At the front corner of a robot's track one part has two jobs: it holds a wheel's axle, and a sprung arm swings round it through 18.5° with up to 780 N. The axle runs in two 6001 bearings (12 by 28 by 8 mm), 50 mm over all, with their inner rings against a 34 mm shoulder. A side plate 5 mm thick with a 32.2 mm hole holds the part, its inner face 1 mm outboard of the bearings' middle. Inboard of that face comes the arm, whose plastic bushes have a bore of 35.1 mm once pressed in and measure 20.6 mm over their flanges, then a 0.5 mm shim and a circlip for a 35 mm shaft. Expect mud and water; 120 a year.

The arm's bushes rub on this part in mud, where a coating would wear through and mild steel would rust. It is turned from 304 stainless and welded into the plate.

The outboard half is 32 mm across and passes through the plate. The inboard half is 35 mm and serves as the arm's journal. The step between them lies on the plate's inner face, so it sets the depth and takes the side thrust outboard. Thrust inboard, which the circlip passes on from the arm, is left to the weld.

The circlip's groove, 1.6 mm wide and 33 mm across, starts 21.5 mm from the plate. Bushes and shim take 21.1, which leaves 0.4 mm of float. Under the groove 2.5 mm of wall remains over the bearing seat.

The seats are bored to 27.99 mm after welding, which distorts them. Each is 8.15 mm deep, so that the axle's screws clamp only the inner rings.

The model, in OpenSCAD:

```openscad
// Approach hub. Its inner half is the front arm's journal, whose shoulder lies on the side plate.
//
// z runs inboard from the bearings' middle; the plate's inner face lies at z = -1.

$fn = 96;
eps = 0.01;

ENDS = [1, -1];
EDGE = 0.5;
SEAT_PRESS = 0.01;
HULL_W = 400;
WALL_X = HULL_W / 2;
TRACK_W = 87;
TRACK_GAP = 16;
TRACK_X = WALL_X + TRACK_GAP + TRACK_W / 2;
WHEEL_BEARING = [12, 28, 8];  // 6001
HUB_D = 32;
HUB_L = 50;
HUB_BORE = 26;
HUB_SEAT_L = WHEEL_BEARING[2] + 0.15;  // so that the screws clamp the inner rings only, and never the balls
HUB_SEAT = WHEEL_BEARING[1] - SEAT_PRESS;
CLIP_GROOVE = [[32, 30.3], [35, 33]];
CLIP_SLOT = 1.6;
ARM_T = 6;
ARM_GAP = 2;
// inner faces
PLATE_X = TRACK_X + ARM_GAP / 2;
ARM_X = TRACK_X - ARM_GAP / 2 - ARM_T;
PIVOT_FLOAT = 0.2;
FRONT_JOURNAL = 35;
FRONT_SLEEVE_L = 11;
FRONT_BUSH_T = 1.8;
FRONT_SLEEVE_X = ARM_X - FRONT_SLEEVE_L;
SHIM_T = 0.5;
FRONT_CLIP_X = FRONT_SLEEVE_X - FRONT_BUSH_T - PIVOT_FLOAT - SHIM_T;

FRONT_CLIP_Z = TRACK_X - FRONT_CLIP_X;
JOURNAL_Z = TRACK_X - PLATE_X;

// What a groove takes out of diameter d, from z up.
module groove(d, floor_d, z, width) {
    translate([0, 0, z])
        linear_extrude(width)
            difference() {
                circle(d = d + 2);
                circle(d = floor_d);
            }
}

// A cylinder from z up, with its top edge chamfered.
module chamfered_top(d, z, h) {
    translate([0, 0, z])
        rotate_extrude()
            polygon([[0, 0], [d / 2, 0], [d / 2, h - EDGE], [d / 2 - EDGE, h], [0, h]]);
}

// The through bore, and a chamfered bearing seat at each end.
module hub_bore() {
    cylinder(d = HUB_BORE, h = HUB_L, center = true);
    for (e = ENDS)
        rotate([e > 0 ? 0 : 180, 0, 0])
            rotate_extrude()
                polygon([
                    [0, HUB_L / 2 - HUB_SEAT_L],
                    [HUB_SEAT / 2, HUB_L / 2 - HUB_SEAT_L],
                    [HUB_SEAT / 2, HUB_L / 2 - EDGE],
                    [HUB_SEAT / 2 + EDGE + eps, HUB_L / 2 + eps],
                    [0, HUB_L / 2 + eps]
                ]);
}

difference() {
    union() {
        rotate([180, 0, 0])
            chamfered_top(HUB_D, -HUB_L / 2 + EDGE, HUB_L - EDGE);
        chamfered_top(FRONT_JOURNAL, JOURNAL_Z, HUB_L / 2 - JOURNAL_Z);
    }
    hub_bore();
    groove(FRONT_JOURNAL, lookup(FRONT_JOURNAL, CLIP_GROOVE), FRONT_CLIP_Z, CLIP_SLOT);
}
```
